Job: send the light of a germicidal tube (254 nm) down into a robot's work space. The reflector sits against the ceiling of the lamp's housing, which is z = 0; x runs along the tube from its middle.

- Tube: 16 mm diameter, 288 long, axis at z −15. It is changed by hand from below, with fingers gripping its middle 36 mm from z −8 down.
- Ceiling pocket: 288 x 41, with 6.5 mm corner radii.
- A lead of 1.6 mm runs along the pocket at y 18.
- The light leaves through an opening 34 wide in a pane whose top is at z −27.

There is no load but its own weight. It meets UV and the warmth of 8 W. Quantity: 300 a year.

Polished aluminium reflects 254 nm far better than stainless steel, so the reflector is 0.5 mm 5052 sheet. It carries nothing, and two bends make it stiff enough to handle.

The shape is an open channel, 32 wide outside and 272 long. Thirty-two fits between three neighbours: it leaves 7.5 mm beside the tube, 1.2 to the lead, and stays within the pane's 34 mm opening. The ends stop 8 mm short of the pocket's, clear of its corner radii.

The legs hang 20 mm, to 5 mm below the tube's axis. They catch the light that leaves sideways, and still end 7 mm above the pane.

In the middle both legs are cut away over 36 mm, from z −8 down, so fingers can reach the tube. The flat top stays whole there, and is glued to the ceiling. Laser cutting makes the outline and two plain folds finish it, before polishing.

The part in FreeCAD (millimetres):

```python
"""Reflector."""

import FreeCAD as App
import Part
from FreeCAD import Vector
import math

TOP = 390
LAMP_H = 29
LAMP_WALL = 4
TUBE_L = 288
TUBE_D = 16
LAMP_CEILING, REFLECTOR_T = TOP + LAMP_H - LAMP_WALL, 0.5
FINGER_BAY, FINGER_BAY_Z = (36, 46), 407  # room to pinch the tube's middle


def block(xs, ys, zs):
    return Part.makeBox(xs[1] - xs[0], ys[1] - ys[0], zs[1] - zs[0], Vector(xs[0], ys[0], zs[0]))


def span(middle, size):
    return middle - size / 2, middle + size / 2


t, x, y = REFLECTOR_T, TUBE_L / 2 - 8, 15
height = 20


def point(v, z):
    return Vector(-x, v, z)


def line(start, end):
    return Part.LineSegment(point(*start), point(*end)).toShape()


def bend(side, r, upwards):
    """A right-angle bend of radius r, between the leg on that side and the sheet."""
    c = r * math.sqrt(0.5)
    points = [
        point(side * (y + r), -2 * t),
        point(side * (y + c), -2 * t + c),
        point(side * y, -2 * t + r),
    ]
    if not upwards:
        points.reverse()
    return Part.Arc(*points).toShape()


outer, inner = y + 2 * t, y + t
section = Part.Wire([
    line((-outer, -height), (-outer, -2 * t)),
    bend(-1, 2 * t, True),
    line((-y, 0), (y, 0)),
    bend(1, 2 * t, False),
    line((outer, -2 * t), (outer, -height)),
    line((outer, -height), (inner, -height)),
    line((inner, -height), (inner, -2 * t)),
    bend(1, t, True),
    line((y, -t), (-y, -t)),
    bend(-1, t, False),
    line((-inner, -2 * t), (-inner, -height)),
    line((-inner, -height), (-outer, -height)),
])
reflector = Part.Face(section).extrude(Vector(2 * x, 0, 0))
reflector = reflector.cut(
    block(span(0, FINGER_BAY[0]), span(0, FINGER_BAY[1]), (-TUBE_D - 5, FINGER_BAY_Z - LAMP_CEILING))
)

result = reflector
Part.show(result)
```
